This housing holds an optical slit and its flap valve at 10⁻⁶ mbar, bakes at 100 °C and may weigh 2 kg; we need 60 a year. From its front face, in mm, 130 end plates close it at 0 and 96, each with a 95.9 register, a 96 × 2.5 O-ring and six M6 on 117; the 95.9 slit frame, over a 0.5 baffle, rests 16.5 deep on four M4 at (±14.5, ±39), and the opening flap's tip reaches forward to 30.4, within 35.2 of the axis. Fittings seat 63 from the axis: the shaft gland (13, two M3 at ±(7.8, 7.8)) at 0°, 55.3 deep, and at 24.5 deep the micrometer nut (14, its base on four M3 at (±15, ±10)) at 90°, an ISO 6149 M12 pump port at 180° drawing from both sides of the frame, and an M14 × 1 spring cap over an 11 guide bush at 270°.

The weight limit picks the metal: about 0.6 litre is 1.6 kg in 6061-T6 but 4.8 kg in stainless. It is turned from bar, then milled and drilled, and left bare because an anodised film holds water.

Air pressure hardly loads it: 0.1 × 63/15 ≈ 0.4 MPa round the wall at the flats. The wall is thick to take the M6 screws outside the seal recesses. These are 1.9 mm deep and squeeze the 2.5 mm cord by 24%.

Both ends are bored 96 mm for the registers. The web between them, 16.5 mm thick, carries the frame and brings the nut's bore and the bush close to the beam. Its 72 mm bore lets the open flap's tip in.

Flats 63 mm from the axis give the side fittings square faces. A 7 mm hole drops from the frame's shoulder into the 8 mm pump passage, so gas gets round the frame.

CAD program (CadQuery, mm):

```python
"""Body. Its front face lies at z = -6, as z = 0 is the front of the 6 mm cover; depth runs toward -z."""

from math import cos, radians, sin, tan
import cadquery as cq

PITCH = {1.6: 0.35, 3: 0.5, 4: 0.7, 6: 1, 8: 1.25, 12: 1.5, 14: 1}
CORE = {1.6: 1.25, 3: 2.5, 4: 3.3, 6: 5, 8: 6.8, 12: 10.5, 14: 13}
OUTER_D = 130
COVER_T = 6
BOLT_CIRCLE = 117
COVER_SCREWS = [(BOLT_CIRCLE / 2 * cos(radians(a)), BOLT_CIRCLE / 2 * sin(radians(a))) for a in range(90, 450, 60)]
FRONT_BORE = 96
LIP_H = 4
SHOULDER_Z = -22.5
WEB_END = -39
SEAT_Z = -98
JOINT_Z = SEAT_Z - LIP_H
WEB_BORE = 72
SEAL_D = 102.6
SEAL_DEPTH = 1.9
FLAT = 63
DRIVE_Z = -30.5
KNOB_SIDE, THIMBLE_SIDE, PUMP_SIDE, CAP_SIDE = 0, 90, 180, 270
FLAT_ENDS = {KNOB_SIDE: -81, THIMBLE_SIDE: -52, PUMP_SIDE: -81, CAP_SIDE: -52}
SLEEVE_D, NUT_D = 13, 14
RING_GAP = 1.15
RING_DEPTH = 2.1
RING_LEAD = 0.4
BOSS_THREAD = 12
BOSS_MOUTH = 13.8
BOSS_CONE = 2.4
BOSS_ANGLE = 15
PUMP_PASSAGE = 8
BYPASS_D = 7
BYPASS_R = 42
TAP_DEPTH = dict(cover=11.5, flange=14, frame=7.2, hinge=7.2, base=6, gland=6, cap=12, port=12.5)
FRAME_SCREWS = [(x, y) for x in (14.5, -14.5) for y in (39, -39)]
BUSH_D = 11
BUSH_L = 6
BUSH_STEP = FLAT - WEB_BORE / 2 - BUSH_L
BASE_SCREWS = [(x, y) for x in (15, -15) for y in (10, -10)]
CAP_THREAD = 14
FLAP_T = 12
FLAP_GAP = 0.15
PAD_T = 2.6
CRANK_R = 28
OVER_CENTRE = 3
GLAND_SCREWS = [(7.8, 7.8), (-7.8, -7.8)]
HINGE_H = FLAP_GAP + PAD_T + FLAP_T / 2
HINGE_Z = SEAT_Z + HINGE_H
CRANK_PIN = (-CRANK_R * cos(radians(OVER_CENTRE)), CRANK_R * sin(radians(OVER_CENTRE)))
SHAFT_Z = HINGE_Z - CRANK_PIN[0]
BODY_FRONT = [(SEAL_D, -COVER_T), (SEAL_D, -COVER_T - SEAL_DEPTH), (FRONT_BORE, -COVER_T - SEAL_DEPTH), (FRONT_BORE, SHOULDER_Z),
              (WEB_BORE, SHOULDER_Z)]
BODY_REAR = [(SEAL_D, JOINT_Z), (SEAL_D, JOINT_Z + SEAL_DEPTH), (FRONT_BORE, JOINT_Z + SEAL_DEPTH), (FRONT_BORE, WEB_END), (WEB_BORE, WEB_END)]
BOSS_THROAT = BOSS_MOUTH - 2 * BOSS_CONE * tan(radians(BOSS_ANGLE))
CENTRE = [(0, 0)]


def radial(side, r, z):
    """A place round the body, with its z outward and its x toward the cover."""
    c, s = cos(radians(side)), sin(radians(side))
    return cq.Workplane(cq.Plane(origin=(r * c, r * s, z), xDir=(0, 0, 1), normal=(c, s, 0)))


def turned(*corners):
    return cq.Workplane("XZ").polyline([(d / 2, z) for d, z in corners]).close().revolve(360, (0, 0, 0), (0, 1, 0))


def tapped(part, d, depth, points=CENTRE):
    return part.pushPoints(points).hole(d, depth).pushPoints(points).hole(CORE[d], depth + 2 * PITCH[d])


def ring_recess(part, round_d):
    d = round_d + 2 * RING_GAP
    return part.pushPoints(CENTRE).cskHole(d, d + 2 * RING_LEAD, 90, RING_DEPTH)


def boss_port(part):
    cone = turned((0, 0), (BOSS_MOUTH, 0), (BOSS_THROAT, -BOSS_CONE), (0, -BOSS_CONE - BOSS_THROAT / 2))
    return tapped(part, BOSS_THREAD, TAP_DEPTH["port"]).cut(cone.val().moved(part.plane.location))


body = turned(*BODY_FRONT, *BODY_REAR[::-1], (OUTER_D, JOINT_Z), (OUTER_D, -COVER_T))

for side, end in FLAT_ENDS.items():
    body = body.copyWorkplane(radial(side, FLAT, end / 2)).rect(-end, OUTER_D).cutBlind(5)

for z, outward in (-COVER_T, 1), (JOINT_Z, -1):
    end_face = cq.Workplane(cq.Plane(origin=(0, 0, z), xDir=(1, 0, 0), normal=(0, 0, outward)))
    body = tapped(body.copyWorkplane(end_face), 6, TAP_DEPTH["cover"], COVER_SCREWS)

body = body.copyWorkplane(cq.Workplane("XY", origin=(0, 0, SHOULDER_Z)))
body = tapped(body, 4, TAP_DEPTH["frame"], FRAME_SCREWS)
# gas gets round the slit by this corner, light doesn't
body = body.pushPoints([(-BYPASS_R, 0)]).hole(BYPASS_D, SHOULDER_Z - DRIVE_Z)

for side, z, d, screws, name in (THIMBLE_SIDE, DRIVE_Z, NUT_D, BASE_SCREWS, "base"), (KNOB_SIDE, SHAFT_Z, SLEEVE_D, GLAND_SCREWS, "gland"):
    body = body.copyWorkplane(radial(side, FLAT, z)).pushPoints(CENTRE).hole(d, FLAT)
    body = ring_recess(body, d)
    body = tapped(body, 3, TAP_DEPTH[name], screws)

body = (
    body.copyWorkplane(radial(CAP_SIDE, FLAT, DRIVE_Z))
    .pushPoints(CENTRE)
    .cboreHole(BUSH_D, CORE[CAP_THREAD], BUSH_STEP, FLAT)
)
body = tapped(body, CAP_THREAD, TAP_DEPTH["cap"])
body = ring_recess(body, CAP_THREAD)

body = boss_port(body.copyWorkplane(radial(PUMP_SIDE, FLAT, DRIVE_Z)))
body = body.pushPoints(CENTRE).hole(PUMP_PASSAGE, FLAT)

result = body
```
